- Finishes each end of the round nose on a measuring machine's carriage, where an operator may push the carriage by hand.
- Datum: nose axis, outer face of the trim arm.
- Arm: its round end is 68 mm across with a 3 mm rounded edge, so the flat seat is 62 mm.
- An M4 thread, 10 mm deep, lies on the axis, starting 28 mm behind the seat; the arm has a clearance hole.
- A ribbed plastic button closes the outer end. It needs a 25 mm hole and has a 28 mm head.
- Load: a hand's push, taken as 50 N. No sharp edges.
- White, wiped with mild cleaners. 300 a year.

A round part at 300 a year is turned from rod; a mould would be slow to pay back. White acetal cuts cleanly, needs no paint and takes knocks and cleaners.

The cap is 62 mm across, as wide as the arm's flat, and 38 mm long. It narrows to 50 mm toward the outer end with large, smooth radii, so a hand finds no edge.

A 25 mm bore, 30 mm deep, takes the button and hides the screw's head. That leaves an 8 mm floor for the screw to clamp. An M4 x 45 screw then passes 8 mm of cap and 28 mm of arm and nose, and engages 9 mm of thread. The wide seat carries a sideways push into the arm.

The part in CadQuery (millimetres):

```python
"""Nose cap."""

import cadquery as cq

NOSE_CAP_D = 62
NOSE_CAP_L = 38
BUTTON_D = 28
CLEARANCE = {3: 3.4, 4: 4.5, 5: 5.5, 6: 6.6, 8: 9}


def make_nose_cap():
    r = NOSE_CAP_D / 2
    profile = (
        cq.Sketch()
        .polygon([(0, 0), (r - 1, 0), (r, 1), (r, 12), (r - 6, NOSE_CAP_L), (0, NOSE_CAP_L), (0, 0)])
        .vertices(cq.NearestToPointSelector((r, 12, 0)))
        .fillet(30)
        .reset()
        .vertices(cq.NearestToPointSelector((r - 6, NOSE_CAP_L, 0)))
        .fillet(5)
        .reset()
    )
    return (
        cq.Workplane("XZ")
        .placeSketch(profile)
        .revolve(360, (0, 0, 0), (0, 1, 0))
        .faces(">Z")
        .workplane(origin=(0, 0, 0))
        .cboreHole(CLEARANCE[4], BUTTON_D - 3, NOSE_CAP_L - 8)
    )


result = make_nose_cap()
```
